- Protects a cable bundle where it leaves the top of a fixed, upright steel tube in a robot's swivel joint.
- Tube end: 62 mm bore, opening to 66 mm over the top 4 mm; flat end face from 66 to 68 mm diameter.
- Bundle: 25 mm across, loose greased cores in a sleeve. It twists 180 degrees each way and leans against the mouth as it leaves.
- At least 45 mm must stay open for the bundle.
- It must stay put without attention for the life of the harness.
- Quantity: 800 a year.

A steel edge would wear through a sleeve that twists against it all day. Acetal slides well against the sleeve, is not harmed by grease, and turns cleanly from tube; 800 a year do not call for a mould.

The body is 62.2 mm across and goes into the 62 mm bore with a light press, so nothing else has to hold it. A tapered nose of 61 mm starts it. It reaches 30 mm down, and a 68 mm collar rests on the tube's end face, so it cannot be pushed in by the cables.

The bore is 50 mm, twice the bundle's diameter. Its mouth opens in steps to 58 mm at the top and its lower end to 56 mm, so the cores meet a slope wherever they bend and not a square edge.

The part in OpenSCAD (millimetres):

```openscad
// Tube liner.

$fn = 192;

tube_bore = 62;
tube_liner = [
    [28, -30],
    [30.5, -30],
    [tube_bore / 2 + 0.1, -28],
    [tube_bore / 2 + 0.1, 0],
    [34, 0],
    [34, 2],
    [33, 3],
    [29, 3],
    [26.5, 1.5],
    [25, -2],
    [25, -22]
];  // keeps the harness off the steel mouth

rotate_extrude()
    polygon(tube_liner);
```
